The right pole of a two-pole 240 V plug-on breaker needs an outer housing half that seats its switch and trip parts. Positions are (depth behind the front shoulder, height above the load end); widths centre on the pole's middle. The mating half meets it 3 mm inboard, and it may reach 12.7 mm outboard. Handle trunnions, 2.5 mm thick and 7 mm to each side, turn at (2.5, 85.5). A 1.52 mm cradle with a 5.55 mm bore falls 20 degrees about (31.5, 98), its tip 37.5 mm below. A bus jaw stands at depths 41 to 53.5, heights 91.5 to 103; an arc chute 18.5 mm wide at 41 to 50.2, 77 to 88; a 7 mm wide load strap lies at height 47.7; a 10 mm wide rail clip runs rearward from (46.3, 41.5). A terminal module 38 mm tall and 43 mm deep reaches 8.5 mm outboard. A groove across its top at depth 9.7, 5.4 mm wide and 4.75 mm deep, takes a rib of the housing; in that rib a copper tang, 6.8 by 1.52 mm and centred 1.6 mm outboard, stands up to height 36.5. A 3.2 mm armature spring stands at depth 10.2, heights 61.5 to 69. An M3 calibration screw enters the strap from below at depth 23, its 5.6 mm head under height 44.5. Rivets of 2.5 mm cross at (31.5, 98), (4.7, 68.5), (47, 56.5), (9.3, 3.9) and (37, 3.9). It meets arc gas at 10 kA; 300,000 a year.

This half has to locate a whole pole and insulate it beside an arc. It is moulded in BMC, a thermoset that does not melt there.

The seam lies 3 mm inboard, so this side is 15.7 mm deep and the parts can be laid into it flat. The pockets for these parts open toward the seam and have half a degree of draft, so one straight pull frees them. The main cavity goes 8.5 mm outboard and leaves a 4.2 mm side wall, 2.5 mm where the outside is relieved.

A 5.4 mm sleeve round the top rivet is the cradle's pivot. It and two more sleeves run about 3 mm past the seam, so they locate the mating half and cover the rivets where the halves meet.

A sloping wall stops the cradle at 20 degrees. It also separates the latch from a 3.5 mm deep flue, which leads arc gas to a vent in the back. Below, a skirt about 4 mm thick runs down beside the module and takes its two rivets.

The part in CadQuery (millimetres):

```python
"""Right base."""

import cadquery as cq
from math import atan2, copysign, cos, degrees, dist, radians, sin, tan

PITCH, HEIGHT, BACK, NOSE = 25.4, 107.5, 52, 57
HALF, SEAM, DRAFT, WALL, STEP = PITCH / 2, -3, 0.5, 2.4, 0.25
ROOM, PAD, SURROUND, RELIEF = 8.5, 5.1, 9, 1.7  # half widths of cavity, bearing pads and surround; depth of the side reliefs
FACE, SURROUND_TOP, BLOCK, BLOCK_Z = -7, 101.6, -12.5, 44.5
FOOT, HEEL_Y, HEEL_Z = 53.5, 43.1, 33.25  # the heel reaches down behind the module
MODULE_Y = 43
MODULE_Z = 38
SLOT, SLOT_Y, NOSE_Z = 3, 42, 88  # bus slot of the one-inch plug-on pattern (UL 67), for a 2.4 blade
RIVET_D, RIVET_GRIP, COUNTERBORE = 2.5, 46, 5.4
SPIGOT = 3.2  # sleeves cross the seam and give each rivet of a pole 6.4 of creepage
DOWEL = 1.5  # the rivet holes are cut this far past the outer face
PIVOT = (31.5, 98)  # the cradle turns on the sleeve of the top rivet
POLE_RIVETS, MODULE_RIVETS = [(4.7, 68.5), (47, 56.5)], [(9.3, 3.9), (37, 3.9)]
RIVETS = [PIVOT] + POLE_RIVETS + MODULE_RIVETS
HUB = (2.5, 85.5)
HUB_R = 9
TILT = 19
TRUNNION_D, TRUNNION_L = 2.5, 14
SEAT_R, SEAT_ANGLE, TRIP_ANGLE = 16, 9, 20
THICK = 1.52
MEDIUM = 1.21
THIN = 0.76
CARRIER_L = 29.4
SLEEVE_D = 5.4
JAW_Y = SLOT_Y - MEDIUM / 2
JAW_Z = 95
JAW_H = 8
JAW_WALL = 37.4
CHUTE_Y, CHUTE_Z, CHUTE_H, INNER_BACK, FLUE_Y = 41, 77, 11, 50.3, 46.8
RAIL_Y, RAIL_Z, RAIL_W = 46.3, 41.5, 10
LATCH_Z = 61.5
RETURN_Y = 10.2
RETURN_L = 7.5
TAIL_STOP = 7.4
STRAP_W = 7
STRAP_Z = 48.5
STRAP_FRONT = 11.5
STRAP_REAR = 36.7
STRAP_END = 40.5
CALIBRATE = (23, 44.5)
LUG_X = (-14.3, 0, 14.3)
TANG_W = 6.8
TANG_Y = 9.7
TANG_TOP = 36.5
RIB_W = 5
RIB_Z = 33.5


def polar(origin, length, angle):
    return origin[0] + length * cos(radians(angle)), origin[1] + length * sin(radians(angle))


def bearing(start, end):
    return degrees(atan2(end[1] - start[1], end[0] - start[0]))


def turned(point, centre, angle):
    return polar(centre, dist(centre, point), bearing(centre, point) + angle)


SEAT_ON = polar(HUB, SEAT_R, SEAT_ANGLE - TILT)
JAW_END = SEAT_ON[0] + CARRIER_L


def rect(u0, u1, v0, v1):
    return [(u0, v0), (u1, v0), (u1, v1), (u0, v1)]


def outline(points, radius, inset, z):
    """A polygon with rounded corners; a third number gives a corner its own radius.

    The points run counterclockwise, and the inset moves every side inward.
    """
    corners = []
    for before, (u, v, *own), after in zip(points[-1:] + points[:-1], points, points[1:] + points[:1]):
        normal = bearing(before, (u, v)) + 90
        half = ((bearing((u, v), after) + 90 - normal + 180) % 360 - 180) / 2
        stretch = 1 / cos(radians(half))
        if r := (own or [radius])[0]:
            r = copysign(r, half)
            centre = polar((u, v), r * stretch, normal + half)
            corners.append([polar(centre, inset - r, normal + turn) for turn in (0, half, 2 * half)])
        else:
            corners.append([polar((u, v), inset * stretch, normal + half)])
    sketch = cq.Workplane("XY", origin=(0, 0, z)).moveTo(*corners[-1][-1])
    for first, *arc in corners:
        sketch = sketch.lineTo(*first)
        if arc:
            sketch = sketch.threePointArc(*arc)
    return sketch.close().val()


def drafted(points, start, end, radius=0):
    """A moulded feature, which narrows by the draft from start to end."""
    inset = abs(end - start) * tan(radians(DRAFT))
    wires = [outline(points, radius, 0, start), outline(points, radius, inset, end)]
    return cq.Workplane(obj=cq.Solid.makeLoft(wires, True))


def disc(centre, d, start, end):
    """A round moulded feature, with the same draft."""
    length = abs(end - start)
    cone = cq.Solid.makeCone(d / 2, d / 2 - length * tan(radians(DRAFT)), length,
                             cq.Vector(*centre, start), cq.Vector(0, 0, end - start))
    return cq.Workplane(obj=cone)


def tang_rib(top):
    """Runs across under the poles, seats the tangs and keys the module"""
    front, rear = TANG_Y - RIB_W / 2, TANG_Y + RIB_W / 2
    return [(rear, top), (rear, RIB_Z, 0.8), (front, RIB_Z, 0.8), (front, top)]


def layer_outside():
    """The outer form of half a pole. Outer layers run on down beside the module."""
    body = [(0, 0), (MODULE_Y, 0, 1), (MODULE_Y, HEEL_Z), (44.6, HEEL_Z), (46.5, 35.5), (FOOT, 35.5, 1), (FOOT, 47.5, 1),
            (BACK, 49.5, 1), (BACK, NOSE_Z - 1.5, 1), (NOSE, NOSE_Z + 1, 1), (NOSE, HEIGHT, 0.5), (0, HEIGHT, 1)]
    surround = [(1, SURROUND_TOP), (FACE, SURROUND_TOP, 1), (FACE, 66.3), (BLOCK, 65.4, 0.4), (BLOCK, BLOCK_Z, 0.4), (1, BLOCK_Z)]
    crown, step_w, step_end = PAD + 0.4, 9, 4.5  # slight steps on surround and shoulder
    recesses = [
        ([(27, HEIGHT + 1), (27, 98), (41.5, 98), (48, NOSE_Z + 2.5), (NOSE + 1, NOSE_Z - 8), (NOSE + 1, HEIGHT + 1)], RELIEF),
        ([(-1, SURROUND_TOP + 0.3), (STEP, SURROUND_TOP + 0.3), (STEP, HEIGHT - STEP, 0.8), (step_end, HEIGHT - STEP),
          (step_end, HEIGHT + 1), (-1, HEIGHT + 1)], step_w),
        (rect(PIVOT[0] - 3.2, PIVOT[0] + 3.2, 89, 100), RELIEF, 1)]
    form = (drafted(body, SEAM, HALF)
            .union(drafted(surround, SEAM, crown))
            .union(drafted(surround, SEAM, SURROUND).translate((STEP / 2, -STEP / 2, 0))))
    for points, depth, *radius in recesses:
        form = form.cut(drafted(points, HALF, HALF - depth, *radius))
    form = form.cut(disc((48.5, 38.7), 3.4, HALF, HALF - WALL))
    for rivet in RIVETS:
        form = form.cut(disc(rivet, COUNTERBORE, HALF, HALF - (PITCH - RIVET_GRIP / 2)))
    return form


bed, gap = STRAP_Z - THICK / 2, THICK / 2 + 0.1
stop = [turned((PIVOT[0], LATCH_Z + rise), PIVOT, TRIP_ANGLE) for rise in (-2.2, 3.6)]  # for the cradle; it walls the flue off from the latch
tang_x = LUG_X[2] - HALF
pockets = [  # outline, half width and corner radius
    ([(WALL, 51.5), (42.9, 50.3), (42.9, 60.6, 1), *stop, (FLUE_Y, stop[1][1], 1.5), (FLUE_Y, 60.6), (INNER_BACK, 60.6),
      (INNER_BACK, 91), (JAW_WALL, 91), (JAW_WALL, HEIGHT - WALL, 2), (WALL, HEIGHT - WALL), (WALL, 72.3), (13.4, 72.3), (13.4, 64.8),
      (TAIL_STOP, 64.8), (TAIL_STOP, 59.3), (WALL, 59.3)], ROOM, 0.6),
    (rect(FACE - 1, 0, HUB[1] - 7.41, HUB[1] + 7.05), PAD),  # handle window, with overtravel to reset
    (rect(RETURN_Y - 1.8, RETURN_Y + 1.8, 64, LATCH_Z + RETURN_L + 0.03), 1.8),
    (rect(CHUTE_Y - 0.2, INNER_BACK, CHUTE_Z - 0.2, CHUTE_Z + CHUTE_H + 0.2), ROOM + THIN + 0.1),
    (rect(INNER_BACK - 1, BACK + 1, 62, 65), 5),  # arc vent
    (rect(JAW_Y - 1.3, 52.5, JAW_Z - 0.12, JAW_Z + JAW_H + 0.12), 6.8),
    (rect(JAW_Y - 0.75, JAW_END + 0.15, 90, JAW_Z + 1), SLOT),
    (rect(SLOT_Y, NOSE + 1, JAW_Z - 0.12, HEIGHT + 1), SLOT),
    (rect(20.5, 31, HEIGHT - 0.5, HEIGHT + 1), 9.5),  # panel in the end face
    (rect(4.5, 5.7, HEIGHT - 0.8, HEIGHT + 1), 4.2),
    (rect(STRAP_FRONT - gap, STRAP_REAR + gap, bed - 0.05, 52), STRAP_W / 2 + 0.15),
    (rect(STRAP_FRONT + 3, STRAP_REAR - 3.5, bed - 1, bed + 1), STRAP_W / 2 + 0.15),  # the strap springs into this
    ([(STRAP_REAR - gap, STRAP_END), (STRAP_REAR + gap, STRAP_END), (STRAP_REAR + gap, bed + 1), (STRAP_REAR - gap - 2, bed + 1),
      (STRAP_REAR - gap, bed - 1)], STRAP_W / 2 + 0.15),  # the strap shuts this slot against arc gas
    (rect(CALIBRATE[0] - 1.7, CALIBRATE[0] + 1.7, STRAP_END, bed), 1.7),
    (rect(CALIBRATE[0] - 3.2, CALIBRATE[0] + 3.2, MODULE_Z - 1, CALIBRATE[1] + 0.04), 3.2),
    (rect(STRAP_REAR - 2.2, 41.3, MODULE_Z - 1, 44.5), PAD, 0.6),  # well of the load wire
    (rect(TANG_Y - THICK / 2 - 0.1, TANG_Y + THICK / 2 + 0.1, RIB_Z - 1, TANG_TOP + 0.15), TANG_W / 2 + 0.15 + tang_x),
    (rect(10, 17.4, MODULE_Z + WALL, 45), PAD, 0.6),
    (rect(RAIL_Y - 0.35, FOOT + 1, RAIL_Z - 3.15, RAIL_Z + 3.15), RAIL_W / 2 + 0.15),
    (rect(BLOCK + WALL, 0, 47, 63), SURROUND - WALL, 0.6),
    (rect(FACE + WALL, 0, 65.5, 75.5), SURROUND - WALL, 0.6),
    (rect(FACE + WALL, 0, 96, 99.2), SURROUND - WALL, 0.6)]
sleeve_end = THICK / 2 + 0.12

layer = layer_outside()
roof = MODULE_Z + 0.1
layer = layer.cut(drafted([(-1, -1), (HEEL_Y, -1), (HEEL_Y, roof), *tang_rib(roof), (-1, roof)], SEAM, ROOM + 0.15))
for points, depth, *radius in pockets:
    layer = layer.cut(drafted(points, SEAM, depth, *radius))
layer = layer.cut(disc(HUB, 2 * HUB_R + 0.6, SEAM, PAD))
lead_in = (cq.Workplane("XZ", origin=(0, HEIGHT, 0))
           .polyline([(BACK + 0.05, -SLOT), (NOSE + 1, -9.3), (NOSE + 1, 9.3), (BACK + 0.15, SLOT)]).close()
           .extrude(HEIGHT - CHUTE_Z))
layer = layer.cut(lead_in)
layer = layer.union(disc(HUB, 10, ROOM, PAD))
layer = layer.union(drafted(rect(18.5, 21.5, 81, 91), ROOM, PAD + 0.1, 0.8))  # guides the carrier
layer = layer.cut(disc(HUB, TRUNNION_D + 0.25, PAD, TRUNNION_L / 2 + 0.2))
layer = layer.union(disc(PIVOT, 8.6, ROOM, sleeve_end))
layer = layer.union(disc(PIVOT, SLEEVE_D, sleeve_end, SEAM - SPIGOT))
layer = layer.union(disc((RAIL_Y + 2.2, RAIL_Z), 3.8, RAIL_W / 2 + 0.15, SEAM))  # keeps the rail clip
for rivet in POLE_RIVETS:
    layer = layer.union(disc(rivet, SLEEVE_D, SEAM, SEAM - SPIGOT + 0.1))
layer = layer.union(drafted(rect(JAW_WALL, JAW_WALL + 1.3, 91.8, 103), SEAM, SEAM - SPIGOT))  # laps the seam beside live parts
for rivet in RIVETS:
    layer = layer.cut(disc(rivet, RIVET_D + 0.4, SEAM - SPIGOT, HALF + DOWEL))

result = layer
```
